At 900 a year, this part closes the open end of a 20-tooth HTD 5M pulley in a robot's forearm: it stops the belt from running off and holds the pulley on its keyed shaft. Taking the pulley's end face as zero, the teeth there are Ø30.7, the belt's back rides 1.7 outside them, the pulley's bore is Ø8, the shaft ends 0.5 below and has an M3 thread in its end; a cover's wall lies 8.5 above. The belt turns at up to 6,000 rpm, dry, and comes off whenever it is replaced.

One plain disc can do both jobs. The belt's back runs at 30.7 + 3.4 = Ø34.1, so an outside of 35.7 stands 0.8 above it all round.

The hole is 3.4, the usual clearance for M3. The screw's head presses the disc onto the pulley's face, and because the shaft ends 0.5 lower, the pulley is clamped against its shoulder. The disc bridges only the ring between the Ø5.5 head and the Ø8 bore, so 1.5 mm of DC01 sheet is stiff enough. Disc and screw head together take 4.5 of the 8.5 mm under the cover.

It is laser cut, since a disc with one hole needs no tool at this number. Tumbling takes off the burr that would cut the belt's edge, and zinc keeps it from rusting.

The part in CadQuery (millimetres):

```python
"""Pulley flange. Holds a pulley on its shaft and the belt on the pulley"""

import math
import cadquery as cq

METRIC = {3: (0.5, 3.4, 5.5, 2.5, 6.5), 4: (0.7, 4.5, 7, 3, 8), 5: (0.8, 5.5, 8.5, 4, 10), 6: (1, 6.6, 10, 5, 11),
          8: (1.25, 9, 13, 6, 15), 10: (1.5, 11, 16, 8, 18), 12: (1.75, 13.5, 18, 10, 20), 16: (2, 18, 24, 14, 26)}
BELT_PITCH = 5
FLANGE_T = 1.5
J5_TEETH = (20, 32)


def tip_d(teeth):
    """Outside diameter of an HTD 5M pulley."""
    return round(teeth * BELT_PITCH / math.pi - 1.14, 1)


teeth = J5_TEETH[0]

flange = (
    cq.Workplane("XY")
    .circle((tip_d(teeth) + 5) / 2)
    .circle(METRIC[3][1] / 2)
    .extrude(FLANGE_T)
)

result = flange
```
